A fitter sets the height and distance of a spectacle nose pad by bending the small arm that carries it, so the arm must take pliers repeatedly and stay where it is put. This one belongs to the right lens. It starts on the back edge of the rim, a steel wire 0.9 mm wide there and running nearly upright. It ends in the pad's holder, in a socket 1.0 mm across and 0.6 mm deep that opens upward, parallel to the rim. From the middle of the rim's back edge, the socket's axis lies 2.7 mm to the rear and 1.85 mm toward the temple. The pad carries up to half of the frame's 18 g. Skin and sweat touch the arm. 20,000 are needed a year.

Half of 18 g is about 0.09 N, which hardly stresses any wire, so bending by hand decides the arm. Nickel silver wire of 0.9 mm yields easily to pliers, stays put and brazes well. It also enters the socket with 0.05 mm all round for filler.

The socket opens upward, so the wire runs up the rim, loops over and comes down into it. The loop is a half circle of 1.5 mm radius, swung 38 degrees toward the temple. Inside it measures 1.05 mm, more than one wire diameter, so the CNC former can bend it without cracking, and its legs stand 2.1 mm apart. The leg beyond it is 2.6 mm long and gives the fitter more to work on.

A round wire would touch the rim only along a line. The first 3 mm is therefore ground 0.1 mm flat, which makes a seat nearly 0.6 mm wide. Plating and lacquer cover the nickel.

The part in OpenSCAD (millimetres):

```openscad
// Right pad arm.
//
// The origin is on the wire's axis at the foot's lower end, 0.35 mm behind the rim's back edge.
// x points to the temple, y to the front and z up the rim.

$fn = 96;

ARM_D = 0.9;
ARM_R = 1.5;
ARM_FOOT = 3;
ARM_FLAT = 0.1;
ARM_DROP = 2.6;
ARM_SWING = 38;

eps = 0.01;

module arm() {
    rotate([0, 0, ARM_SWING - 90]) {
        cylinder(d = ARM_D, h = ARM_FOOT + eps);

        translate([ARM_R, 0, ARM_FOOT])
            rotate([90, 0, 0])
                rotate_extrude(angle = 180)
                    translate([ARM_R, 0])
                        circle(d = ARM_D);

        translate([2 * ARM_R, 0, ARM_FOOT - ARM_DROP])
            cylinder(d = ARM_D, h = ARM_DROP + eps);
    }
}

module flat() {
    height = 2 * (ARM_FOOT + ARM_R + ARM_D);
    translate([-ARM_D, ARM_D / 2 - ARM_FLAT, -height / 2])
        cube([2 * ARM_D, ARM_D, height]);
}

module pad_arm() {
    difference() {
        arm();
        flat();
    }
}

pad_arm();
```
